Design the outer cover of a robot's right shoulder gearbox, which also carries the drive motor. Datum is the output axis; positions are (back, up), and w is the distance from the robot's middle. The housing's joint face is at w 130, with eleven M8 screws round the rim and 8 mm dowels at (62, 112) and (62, −196). On the output axis sits a taper bearing of 80 mm outside from w 140 to 160, held by a disc, faced to length for the preload and sealed by an O-ring, under a cap at w 168 with three M5 screws on a 150 mm circle. The pinion's bearing has a 42 mm bush at (78, −78), w 135 to 146; the bush is eccentric, to set the mesh, and its middle lies 0.3 mm up and back from the pinion's axis, square to the line of centres. The motor, 4.8 kg with a 60 mm pilot and four M8 screws on a 108 mm circle, mounts at (132, −148), w 145, and must slide 0.5 mm to set its gears. A 166 mm wheel turns on the pinion's axis up to w 128. The output bearing sees up to about 20 kN, the pinion's 6 kN. Oil inside; 1,200 yearly.

The cover holds two bearings and a motor at three different heights, so it is sand-cast in iron on one core and milled from both sides. Cast iron is enough here, as about 30 mm of it surrounds the heavily loaded taper bearing.

The rim is 13 mm thick. A boss rises to w 168 round the taper bearing, bored right through so that preload can be set from outside. The mouth is ramped for the bearing and an O-ring. The pinion's bush has a blind seat bored from the joint face, and the dowels locate both seats over the housing.

The motor's bore is 61 mm, which gives the 0.5 mm slide each way. Its threaded holes end about 2 mm short of the joint side, so oil can't creep out along the screws.

A pocket for oil bulges outward beside the large wheel's lower edge. Two M16 plugs serve for filling and level, and an M8 thread jacks the cover off its dowels.

The part in build123d (millimetres):

```python
"""Right gearbox cover. x runs back and y down from the output axis, and z outward from the robot's middle."""

import math
from functools import cache
from build123d import *

def polar(r, angle, about=(0, 0)):
    return about[0] + r * math.cos(math.radians(angle)), about[1] + r * math.sin(math.radians(angle))


def ring(r, count, first=0):
    return [polar(r, first + 360 * k / count) for k in range(count)]


DRAFT = math.tan(math.radians(1.5))
STOCK = 2.5  # on cast faces that are machined
REAM = 0.15  # what a reamer takes off the drilled hole
LEAD = 0.5  # lead-in chamfer of seats and shaft ends
K5 = 0.01
J5 = 0.005
PITCHES = {3: 0.5, 4: 0.7, 5: 0.8, 6: 1, 8: 1.25, 10: 1.5, 12: 1.75}  # ISO 261
CLEAR = {3: 3.4, 4: 4.5, 5: 5.5, 6: 6.6, 8: 9, 10: 11}  # ISO 273
BEARINGS = {"RB12025": (120, 180, 25), "6818": (90, 115, 13), "6817": (85, 110, 13), "30208": (40, 80, 19.75), "30204": (20, 47, 15.25),
            "NJ202": (15, 35, 11), "NNF5004": (20, 42, 30), "6707": (35, 44, 5), "6804": (20, 32, 7), "6802": (15, 24, 5), "6902": (15, 28, 7), "6002": (15, 32, 9),
            "6800": (10, 19, 5), "608": (8, 22, 7), "689": (9, 17, 5), "696": (6, 15, 5)}
SEATS = {code: d - (K5 if d > 33 else J5) for code, (_, d, _) in BEARINGS.items()}  # N7; K6 for the small ones
MOTOR_PINION, FIRST_WHEEL = (1, 11, 0.4), (1, 165, -0.4)  # axes 1 to 3: 15 x 8.25 = 123.75
MAIN_PINION, MAIN_WHEEL = (2, 12, 0.4), (2, 99, -0.4)
BACKLASH = 0.05
MAIN_PLAY, WRIST_PLAY = 0.01, 0.03


def centres(a, b, play=WRIST_PLAY):
    return a[0] * (a[1] + b[1]) / 2 - (2 * BACKLASH * a[0] - play) / 2 / math.tan(math.radians(20))


JOINT_W = 130
COVER_W = 143
PAD_W = 145
CAP_W = 168
UPPER_W = 135
BUSH_D = 42
ECCENTRIC = 0.3
RELIEF_D = 28
PINION_AT = polar(centres(MAIN_PINION, MAIN_WHEEL, MAIN_PLAY), -45)
MOTOR_WAY = -52.5
MOTOR_AT = polar(centres(MOTOR_PINION, FIRST_WHEEL, MAIN_PLAY), MOTOR_WAY, PINION_AT)
GEARBOX = [(0, 0, 141), (95, -187, 40), (167, -172, 40), (167, -66, 40)]  # outline about the output axis: back, up, radius
COVER_SCREWS = [*(polar(128, a) for a in (90, 135, 180, 225)), (-30, -131), (95, -210), (186, -186), (194, -101), (172, -42), (127, 32), (86, 90)]
COVER_DOWELS, OIL_PLUGS, PLUG_D = [(62, 112), (62, -196)], [(-82, -37), (32, 92)], 16
CAP_R = 70
CAP_SCREWS = ring(75, 3, 12)
JACK_HOLE = (40, -184)
MOTOR_PILOT = 60
MOTOR_BOLT_R = 54
MOTOR_TURN = -42
CUTS = []  # the machined features of the pieces, in the order in which they are drawn


def outline(circles, grow=0):
    """The closed line round circles (x, y, radius) that follow each other anticlockwise."""
    if len(circles) == 1:
        return Wire.make_circle(circles[0][2] + grow, Plane((*circles[0][:2], 0)))
    pairs = list(zip(circles, circles[1:] + circles[:1]))
    ways = [math.degrees(math.atan2(b[1] - a[1], b[0] - a[0]) - math.acos(max(-1, min(1, round((a[2] - b[2]) / math.dist(a[:2], b[:2]), 9))))) for a, b in pairs]
    edges = []
    for k, (a, b) in enumerate(pairs):
        turn = (ways[k] - ways[k - 1]) % 360
        arc = [polar(a[2] + grow, ways[k - 1] + turn * f, a) for f in (0, 0.5, 1)]
        edges.append(Edge.make_three_point_arc(*arc))
        if math.dist(arc[2], end := polar(b[2] + grow, ways[k], b)) > 1e-3:
            edges.append(Edge.make_line(arc[2], end))
    return Wire(edges)


def grown(circles, by):
    return [(x, y, r + by) for x, y, r in circles]


def flipped(points):
    """The same points or circles seen from the other side."""
    return [(p[0], -p[1], *p[2:]) for p in reversed(points)]


def lofted(plane, sections, ruled=True):
    """A solid through sections (height, circles, grow)."""
    return plane * Solid.make_loft([outline(circles, grow).moved(Pos(0, 0, h)) for h, circles, grow in sections], ruled)


def slab(plane, circles, start, end, edge=0, grow=0, both=False):
    """A cast block on an outline, drafted from start to end, its far edge rounded; both: as far again on the other side of start."""
    small = grow - DRAFT * abs(end - start)
    ends = [2 * start - end, end] if both else [end]
    block = lofted(Plane.XY, sorted([(start, circles, grow), *((h, circles, small) for h in ends)], key=lambda s: s[0]))
    if edge:
        block = block.fillet(edge, [e for e in block.edges() if any(abs(e.center().Z - h) < 1e-4 for h in ends)])
    return plane * block


def spun(plane, points, rounds=()):
    """A solid of revolution about the plane's normal from points (radius, height); rounds: (number of the point, radius)."""
    face = Face(Wire.make_polygon([(r, 0, z) for r, z in points]))
    for k, radius in rounds:
        face = face.fillet_2d(radius, [face.vertices().sort_by_distance((points[k][0], 0, points[k][1]))[0]])
    return plane * Solid.revolve(face, 360, Axis.Z)


def level(z, up=1):
    return Plane((0, 0, z), (1, 0, 0), (0, 0, up))


def sunk(kind, plane, points, profile, over, **sizes):
    """Cuts a hole with the profile (radius, depth) at each point of a face; over: how far above the face the tool cuts too."""
    tool = spun(Plane.XY, [(0, over), (profile[0][0], over), *((r, -z) for r, z in profile), *([(0, -profile[-1][1])] if profile[-1][0] else [])])
    with Locations(plane), Locations(*points):
        add(tool, mode=Mode.SUBTRACT)
    CUTS.append(dict(kind=kind, plane=plane, points=list(points), over=over, **sizes))


def drilled(plane, points, d, depth, over=1):
    sunk("drilled", plane, points, [(d / 2, 0), (d / 2, depth), (0, depth + 0.18 * d)], over, d=d, depth=depth)


def tapped(plane, points, d, depth, pitch=None, over=1, through=False):
    """A thread at its major diameter; in a blind hole the core runs on below it."""
    pitch = pitch or PITCHES[d]
    core, deep = d - pitch, depth + (1 if through else 2 * pitch)
    rest = [] if through else [(core / 2, depth), (core / 2, deep), (0, deep + 0.18 * core)]
    sunk("tapped", plane, points, [(d / 2, 0), (d / 2, depth + through), *rest], over, d=d, depth=depth, pitch=pitch, deep=deep, through=through)


def reamed(plane, points, d, depth, over=1):
    """H7 to the depth, with a lead-in."""
    pilot = d - REAM
    sunk("reamed", plane, points, [(d / 2 + 0.3, 0), (d / 2, 0.3), (d / 2, depth), (pilot / 2, depth), (pilot / 2, depth + 1), (0, depth + 1 + 0.18 * pilot)], over, d=d, depth=depth)


def bored(plane, points, d, depth, fit=True, cored=0, over=1):
    """A flat-bottomed bore; a fit has a lead-in, and is H7, or N7 for a bearing. cored: the hole that is there already."""
    sunk("bored", plane, points, [(d / 2 + LEAD * fit, 0), *([(d / 2, LEAD)] if fit else []), (d / 2, depth)], over * (not fit), d=d, depth=depth, fit=fit, cored=cored)


def ramped(plane, d, depth, spigot=False):
    """A 30 degree lead-in at the mouth of a bore about the face's origin, or at the end of a spigot."""
    r, wide = d / 2, depth * math.tan(math.radians(30)) * (-1 if spigot else 1)
    add(spun(plane, [(r + wide, 0), (r - 0.2 * wide, 0), (r - 0.2 * wide, -1.2 * depth)]), mode=Mode.SUBTRACT)
    CUTS.append(dict(kind="ramped", plane=plane, points=[(0, 0)], d=d, depth=depth, spigot=spigot))


def faced(plane, circles, over=STOCK + 1, opening=None):
    """Machines what stands above the plane within the outline."""
    face = Face(outline(circles), [outline(opening)] if opening else None)
    extrude(plane * face, over, dir=plane.z_dir, mode=Mode.SUBTRACT)
    CUTS.append(dict(kind="faced", plane=plane, face=face, over=over))


def pocketed(plane, face, depth, tool, fit=False):
    """Mills the face's outline to the depth, with a cutter of diameter tool."""
    extrude(plane * face, depth, dir=-plane.z_dir, mode=Mode.SUBTRACT)
    CUTS.append(dict(kind="pocketed", plane=plane, face=face, depth=depth, tool=tool, fit=fit))


def plan(circles, *islands):
    return Face(outline(circles), [outline([island]) for island in islands])


def bush_at(pinion):
    """The middle of a pinion shaft's eccentric bushes lies to one side of the line of centres; gives it, and their turn."""
    turn = math.degrees(math.atan2(pinion[1], pinion[0])) + 90
    return polar(-ECCENTRIC, turn, pinion), turn


def pinion_seat(plane, at, depth, flip=False, wall=0):
    """The seat of an eccentric bush, relieved under its bearing's inner ring; flip: the face is seen from the other side; wall: the relief runs through it, for an anvil and an end cap."""
    centre = flipped([bush_at(at)[0]]) if flip else [bush_at(at)[0]]
    bored(plane, centre, BUSH_D, depth)
    bored(plane.offset(-depth), centre, RELIEF_D, wall + 1 if wall else 2, fit=wall > 0, over=0)


def handed(points, out):
    """Points (back, up) as they lie on a gearbox face that looks toward out."""
    return points if out < 0 else flipped(points)


def motor_seat(plane, at, turn, wall):
    """The motor slides half a millimetre each way, into mesh; the threads end short of the oil."""
    bored(plane, [at], MOTOR_PILOT + 1, wall + 1)
    tapped(plane, [polar(MOTOR_BOLT_R, turn + 45 + 90 * k, at) for k in range(4)], 8, 9.5)


@cache
def cover_outside(out):
    """z is the distance from the middle of the robot."""
    shape = lambda circles: handed(circles, out)
    foot = JOINT_W - STOCK
    with BuildPart() as cover:
        add(lofted(Plane.XY, [(foot, shape(GEARBOX), 0), (COVER_W - 6, shape(GEARBOX), -0.3), (COVER_W - 1.5, shape(GEARBOX), -2.5), (COVER_W, shape(GEARBOX), -6)]))
        add(spun(Plane.XY, [(0, COVER_W - 2), (CAP_R + 22, COVER_W - 2), (CAP_R + 4, COVER_W + 3), (CAP_R + 1, CAP_W + STOCK), (0, CAP_W + STOCK)], [(2, 6)]))
        for x, y in shape(CAP_SCREWS):
            add(slab(Plane.XY, [(x, y, 9), (0.8 * x, 0.8 * y, 13)], COVER_W - 1, CAP_W + STOCK))
        add(slab(Plane.XY, shape([(*PINION_AT, 29)]), COVER_W - 1, CAP_W - 1, edge=4))
        add(slab(Plane.XY, shape([(30, -138, 31), (42, -104, 24), (4, -108, 10)]), COVER_W - 1, COVER_W + 15, edge=6))  # oil pocket beside the first wheel's lower edge
        add(slab(Plane.XY, shape([(*polar(51, MOTOR_TURN + 45 + 90 * k, MOTOR_AT), 13) for k in range(4)]), COVER_W - 1, PAD_W + STOCK))
        for x, y in shape(OIL_PLUGS):
            add(slab(Plane.XY, [(x, y, 15)], COVER_W - 1, COVER_W + 4))
    return cover.part


@cache
def cover_room(out):
    """Recesses on the inside."""
    with BuildPart() as room:
        add(slab(Plane.XY, handed([(0, 0, 108), (55, -110, 62), (110, -50, 50)], out), JOINT_W - STOCK - 1, COVER_W - 9, edge=2))
        add(slab(Plane.XY, handed([(28, -138, 20)], out), JOINT_W, COVER_W + 6, edge=4))
        for x, y, r in handed([(0, 0, 54), (*PINION_AT, 29), (*MOTOR_AT, 64)], out):
            add(slab(Plane.XY, [(x, y, r)], COVER_W, JOINT_W - STOCK - 2), mode=Mode.SUBTRACT)
        add(slab(Plane.XY, [(0, 0, 37.5)], JOINT_W - STOCK - 1, CAP_W + STOCK + 1))
    return room.part


out = 1

with BuildPart() as cover:
    add(cover_outside(out))
    add(cover_room(out), mode=Mode.SUBTRACT)
    inside, on = level(JOINT_W, -1), lambda points: handed(points, out)
    faced(inside, flipped(on(grown(GEARBOX, 3))))
    pinion_seat(inside, on([PINION_AT])[0], UPPER_W + BEARINGS["NJ202"][2] - JOINT_W, flip=True)
    bored(inside, [(0, 0)], SEATS["30208"], CAP_W + STOCK + 1 - JOINT_W, cored=72)
    reamed(inside, flipped(on(COVER_DOWELS)), 8, 15)
    faced(level(CAP_W), [(0, 0, 88)])
    ramped(level(CAP_W), SEATS["30208"], 2)  # for the bearing and the O-ring
    pocketed(level(PAD_W + STOCK + 1), plan(on([(*polar(52, MOTOR_TURN + 45 + 90 * k, MOTOR_AT), 13) for k in range(4)])), STOCK + 1, 20)
    motor_seat(level(PAD_W), on([MOTOR_AT])[0], -out * MOTOR_TURN, PAD_W - JOINT_W)
    tapped(level(CAP_W), on(CAP_SCREWS), 5, 12)
    bored(level(CAP_W - 1), on([PINION_AT]), 48, 1.5, fit=False)
    tapped(level(COVER_W), on([JACK_HOLE]), 8, COVER_W - JOINT_W, through=True)  # to jack the cover off its dowels
    bored(level(COVER_W), on(COVER_SCREWS), 22, 2, fit=False, over=2)
    drilled(level(COVER_W - 2), on(COVER_SCREWS), CLEAR[8], 13)
    bored(level(COVER_W + 4), on(OIL_PLUGS), 24, 1, fit=False, over=3)
    tapped(level(COVER_W + 3), on(OIL_PLUGS), PLUG_D, 14, 1.5, through=True)

result = cover.part
```
